Two short pipes carry hot acid between a pump's PFA head and the customer's lines. Taking distances along the pipe from the pump's centre, the head has a 25 mm socket with its floor at 73 mm, and the joint there is permanent. The customer's 1 inch flare fitting, made for 25 x 22 tube, pushes a 28.6 mm nose into the pipe's mouth, which should stand at 234 mm. A union nut 38 mm long, with a 25.7 mm bore and a 34 mm chamber inside, has to stay captive on the pipe. Pressure is up to 5 bar, or 4 bar with liquid from 40 to 100 °C. That makes 1,200 pipes a year.

PFA stands the acid and fuses to the PFA head, so the joint needs no seal. Extruded 25 x 22 tube is the size the fitting expects, and sawing it to 161 mm is the only cut. At 5 bar the hoop stress is 0.5 x 22/3 = 3.7 MPa in the plain tube and at most 0.5 x 28.6/2.4 = 6.0 MPa in the flare.

The last 22 mm is flared on a hot mandrel to 31 mm outside and 28.6 inside, to take the fitting's nose. The wall thins from 1.5 to 1.2 mm there, which keeps the cross-section at about 111 mm², so the material only moves outward. A 4 mm cone leads into the flare and gives the nut its shoulder to pull on.

The flare is wider than the nut's bore, so the nut must go on first. The tube is therefore welded in straight, takes its nut, and is flared last.

The model, in build123d:

```python
"""Port tube. z runs outward along it from the socket's floor, 73 mm from the pump's centre."""

from build123d import *

SOCKET_FLOOR = 73
TUBE_END = 234
TUBE_D, TUBE_BORE, TUBE_L = 25, 22, TUBE_END - SOCKET_FLOOR
FLARE_D, FLARE_BORE, FLARE_L, FLARE_CONE = 31, 28.6, 22, 4  # for a 1 inch flare fitting


def turned(*points):
    """A body of revolution about z, from (diameter, z) corners."""
    with BuildPart() as body:
        with BuildSketch(Plane.XZ):
            Polygon(*[(d / 2, z) for d, z in points], align=None)
        revolve(axis=Axis.Z)
    return body.part


flare = TUBE_L - FLARE_L

result = turned((TUBE_BORE, 0), (TUBE_D, 0), (TUBE_D, flare - FLARE_CONE), (FLARE_D, flare), (FLARE_D, TUBE_L),
              (FLARE_BORE, TUBE_L), (FLARE_BORE, flare + 0.5), (TUBE_BORE, flare - FLARE_CONE + 0.5))
```
